Splashes must stay out of the seam between a camera's plastic shell and the aluminium casting behind it, to IP54. The seam is an oval 58.7 × 68 mm, a superellipse of exponent 3. Starting 1.0 mm inside its edge, the shell has a rebate 0.8 mm deep; its ledge is 1.0 mm wide, then open inward, except at two solid corners, where the rebate is a groove 2.2 mm wide. The casting offers a flat face 3 mm wide. Two M3 screws clamp the joint, both on the same long side, one in each solid corner, 19.5 mm from the lens axis across the oval and 22.5 mm along it, until the shell's outer rim meets the casting. The camera comes off now and then for service. 600 are needed a year.

Both screws pull on one side, so a firm rubber seal would lever the other side open. Soft closed-cell foam needs little force, and a laser cuts it from sheet without a die.

The sheet is 1.2 mm thick and is pressed to 0.8 mm in the rebate, a squeeze of one third. The rim beside it takes the rest of the screws' force, so the foam can't be crushed further.

The strip follows the oval from 1.2 to 3.0 mm inside its edge. That leaves 0.2 mm to the rim, so it drops in without being pinched. Its outer 0.8 mm lies on the ledge and does the sealing; the rest of its 1.8 mm width hangs inside, except at the two solid corners, where the groove carries all of it. The screws pass inside the loop, so their heads need washers that seal.

CAD program (CadQuery, mm):

```python
"""Camera gasket."""

import math
import cadquery as cq

CAMERA_REAR = (29, 29.7, 34)  # near, far, half
CAMERA_FULLNESS = 3
T, OUTER, INNER = 1.2, 1.2, 3  # foam in the seam of the camera, measured in from its outside


def on_circle(r, angle):
    return (r * math.cos(math.radians(angle)), r * math.sin(math.radians(angle)))


def camera_ring(row, inset=0):
    """Points of one section of the camera: a full oval round the lens axis."""
    near, far, half = row
    points = []
    for x, y in (on_circle(1, 180 + 11.25 * k) for k in range(32)):
        k = (abs(x) ** CAMERA_FULLNESS + abs(y) ** CAMERA_FULLNESS) ** (-1 / CAMERA_FULLNESS)
        points.append(((far - near) / 2 + ((far + near) / 2 - inset) * k * x, (half - inset) * k * y))
    return points


gasket = (
    cq.Workplane("XY")
    .spline(camera_ring(CAMERA_REAR, OUTER), periodic=True, parameters=list(range(33)), makeWire=True)
    .spline(camera_ring(CAMERA_REAR, INNER), periodic=True, parameters=list(range(33)), makeWire=True)
    .extrude(T)
)

result = gasket
```
